- What it does: closes the opening over a lift motor in a drone's boom, and lets in the air that cools the motor.
- Datum: centre of the opening, on the motor's axis; x across the boom, y along it.
- Opening: 56 × 66 mm, corner radius 6 mm, in a 1.0 mm skin. The boom's top is arched, 82 mm wide and 30 mm high, and the hatch continues it.
- Frame under the skin: clear opening of 48 × 44 mm, with pilot holes for 2.2 mm tapping screws at y = ±28 mm.
- Air: the rotor below draws about 5 l/s through the hatch while the motor sheds 180 W.
- Handling: removed to reach the motor's screws.
- Surroundings: sun, rain and a 24 m/s airstream.
- Two per aircraft, 240 a year.

Air needs a large open area within the frame's 48 × 44 mm. Sixteen slots of 20 × 4.4 mm, in two rows of eight, give 1,340 mm². At 5 l/s the air passes at 3.7 m/s. The slots span 46.4 × 42 mm, so the frame covers none of them, and bars of 1.6 mm remain between neighbours.

The hatch has the skin's 1.0 mm thickness and follows its arch, so it lies flush. It is 0.3 mm smaller than the opening on each side. At each screw a level seat, 5.6 mm across, keeps the head square on the curved surface.

Sintering in PA12 makes the arch, seats and slots in one step. For 240 a year, that avoids a mould. Rain can enter through the slots; that is the price of cooling straight from above.

The model, in FreeCAD:

```python
"""Rear motor hatch, modelled upside down: z points down into the boom, and y forward.
The origin lies on the motor's axis, 20 mm under the outside of the hatch's crown."""

import math
import FreeCAD as App
import Part
from FreeCAD import Vector

ROTOR_Y = (252, 1392)
DRAFT = 1.5
SKIN = 1.0
PLAY = 0.3                                                # on each side of the spigots and covers that come apart
BOOM = [(172, 5, -4, 0, 6, 2, 2), (178, 14, -8, 0, 16, 2, 2), (194, 26, -13, 0, 25, 2.2, 2.2), (222, 38, -15, 0, 31, 2.8, 2.5), (252, 41, -16, 0, 32, 3.2, 2.6), (290, 37, -22, 0, 32, 3, 2.6),
        (335, 26, -26, 0, 30, 2.8, 2.6), (420, 22, -27, 0, 28, 3, 2.8), (720, 22, -27, 0, 28, 3, 3), (1070, 22, -27, 0, 22, 3, 3), (1140, 22, -27, 0, 26, 3, 3), (1240, 22, -27, 0, 26, 3, 2.8),
        (1310, 26, -25, 0, 27, 2.8, 2.6), (1354, 37, -22, 0, 29, 3, 2.6), (1392, 41, -16, 0, 30, 3.2, 2.6), (1430, 37, -20, 0, 29, 3, 2.6), (1480, 25, -22, 0, 25, 2.6, 2.5),
        (1550, 19, -20, 0, 20, 2, 2), (1618, 17, -17, 0, 17, 2, 2)]
BOOM_BAYS = {f"{end} motor": (y, (56, 66), (48, 44), 10) for end, y in zip(("Front", "Rear"), ROTOR_Y)}
GRILLE_SLOT, GRILLE_PITCH, GRILLE_COUNT = (20, 4.4), (6, 22), (8, 2)
SMALL = (2.2, 6.5, 1.7, 2.5)


def row_at(rows, at):
    """The row at any station, on curves that pass through the given rows and never overshoot them."""
    rates = [[(v - u) / (b[0] - a[0]) for u, v in zip(a, b)] for a, b in zip(rows, rows[1:])]
    slopes = [rates[0], *([2 * p * q / (p + q) if p * q > 0 else 0 for p, q in zip(a, b)] for a, b in zip(rates, rates[1:])), rates[-1]]
    k = min(max(sum(r[0] <= at for r in rows) - 1, 0), len(rows) - 2)
    h = rows[k + 1][0] - rows[k][0]
    t = (at - rows[k][0]) / h
    return [(1 + 2 * t) * (1 - t) ** 2 * a + t * (1 - t) ** 2 * h * p + t * t * (3 - 2 * t) * b + t * t * (t - 1) * h * q
            for a, b, p, q in zip(rows[k], rows[k + 1], slopes[k], slopes[k + 1])]


def spaced(points, count):
    """Points at even steps along a fine polyline."""
    run = [0]
    for a, b in zip(points, points[1:]):
        run.append(run[-1] + math.dist(a, b))
    result = [points[0]]
    for k in range(1, count):
        s = run[-1] * k / count
        i = sum(r <= s for r in run) - 1
        t = (s - run[i]) / (run[i + 1] - run[i])
        result.append([u + (v - u) * t for u, v in zip(points[i], points[i + 1])])
    return result + [points[-1]]


def stations(rows, start, end, step):
    """Stations for a loft, at even steps along the outline."""
    fine = [row_at(rows, start + (end - start) * k / 200)[:3] for k in range(201)]
    return [p[0] for p in spaced(fine, max(round((end - start) / step), 4))]


def quarter(rows, y, inset=0):
    """A quarter of the section at y as (x, z) points, from the widest line to the crown, inset under the skin."""
    row, ahead = row_at(rows, y), row_at(rows, y + 1)
    half = row[1] - inset * math.hypot(1, ahead[1] - row[1])
    high = row[4] - row[3] - inset * math.hypot(1, ahead[4] - row[4])
    n = row[6]
    m, lean = n * max(1, high / half), high * math.tan(math.radians(DRAFT))
    fine = []
    for k in range(201):
        turn = math.pi / 4 * (1 - math.cos(math.pi * k / 200))
        rise = math.sin(turn) ** (2 / m)
        fine.append(((half - lean * rise) * max(math.cos(turn), 0) ** (2 / n), row[3] + high * rise))
    return spaced(fine, 8)


def spline(points, first, last):
    """A smooth cubic through points at parameters 0, 1, 2 and so on, with the given derivatives at its ends."""
    n = len(points) - 1
    slopes = [first, *((points[i + 1] - points[i - 1]) * 0.5 for i in range(1, n)), last]
    for _ in range(40):
        for i in range(1, n):
            slopes[i] = ((points[i + 1] - points[i - 1]) * 3 - slopes[i - 1] - slopes[i + 1]) * 0.25
    after = [p + s * (1 / 3) for p, s in zip(points, slopes)]
    before = [p - s * (1 / 3) for p, s in zip(points, slopes)]
    poles = [points[0], after[0], *(after[i] * 2 - before[i + 1] for i in range(1, n)), before[n], points[n]]
    curve = Part.BSplineCurve()
    curve.buildFromPolesMultsKnots(poles, [4] + [1] * (n - 1) + [4], [float(k) for k in range(n + 1)], False, 3)
    return curve


def arch(rows, y, inset=0):
    """The upper half of the section at y, as one curve."""
    port = quarter(rows, y, inset)
    points = [Vector(x, y, z) for x, z in port] + [Vector(-x, y, z) for x, z in port[-2::-1]]
    step = (points[1] - points[0]).Length
    lean = math.tan(math.radians(DRAFT))
    return spline(points, Vector(-lean, 0, 1) * step, Vector(-lean, 0, -1) * step)


def closed(curve):
    """A half section closed on its parting plane."""
    return Part.Wire([curve.toShape(), Part.makeLine(curve.EndPoint, curve.StartPoint)])


def hull(start, end, inset=0):
    """The upper half of the boom between two stations."""
    wires = [closed(arch(BOOM, y, inset)) for y in stations(BOOM, start, end, 16)]
    return Part.makeLoft(wires, True, False, False, 8)


def on_skin(solid, y):
    """Where a line straight down from the middle leaves a body."""
    line = Part.makeLine(Vector(0, y, 0), Vector(0, y, -60))
    return Vector(0, y, min(v.Z for v in line.common(solid).Vertexes))


def flush_cover(outside, inside, size, screws, corner):
    """A cover that lies flush in the underside of a skin, about the origin, with a level seat for each screw."""
    width, length = size[0] - 2 * PLAY, size[1] - 2 * PLAY
    block = Part.makeBox(width, length, 30, Vector(-width / 2, -length / 2, -30))
    block = block.makeFillet(corner, [e for e in block.Edges if e.BoundBox.ZLength > 1])
    cover = block.common(outside).cut(inside)
    cover = cover.fuse([Part.makeCylinder(5.6 / 2, 0.9, p) for p in screws]).removeSplitter()
    return cover.cut([Part.makeCylinder(SMALL[3] / 2, 5, p - Vector(0, 0, 1)) for p in screws])


def cover_screws(skin, pitch):
    return [on_skin(skin, y) - Vector(0, 0, 0.45) for y in (-pitch, pitch)]


def bay_place(name):
    return App.Placement(Vector(0, BOOM_BAYS[name][0], BOOM_BAYS[name][3]), App.Rotation(Vector(1, 0, 0), 180))


def boom_skin(name, inset):
    y = BOOM_BAYS[name][0]
    return hull(y - 62, y + 62, inset).transformed(bay_place(name).inverse().toMatrix())


def grille_slot():
    """One slot of the grille, along y, about the origin."""
    r = GRILLE_SLOT[1] / 2
    h = GRILLE_SLOT[0] / 2 - r
    wire = Part.Wire([
        Part.Arc(Vector(r, h, 0), Vector(0, h + r, 0), Vector(-r, h, 0)).toShape(),
        Part.makeLine(Vector(-r, h, 0), Vector(-r, -h, 0)),
        Part.Arc(Vector(-r, -h, 0), Vector(0, -h - r, 0), Vector(r, -h, 0)).toShape(),
        Part.makeLine(Vector(r, -h, 0), Vector(r, h, 0)),
    ])
    return Part.Face(wire).extrude(Vector(0, 0, -30))


name = "Rear motor"

size = BOOM_BAYS[name][1]
outside = boom_skin(name, 0)
hatch = flush_cover(outside, boom_skin(name, SKIN), size, cover_screws(outside, size[1] / 2 - 5), 6)

slot = grille_slot()
hatch = hatch.cut([slot.translated(Vector((i - (GRILLE_COUNT[0] - 1) / 2) * GRILLE_PITCH[0],
                                          (j - (GRILLE_COUNT[1] - 1) / 2) * GRILLE_PITCH[1], 0))
                   for i in range(GRILLE_COUNT[0]) for j in range(GRILLE_COUNT[1])])

result = hatch.removeSplitter()
Part.show(result)
```
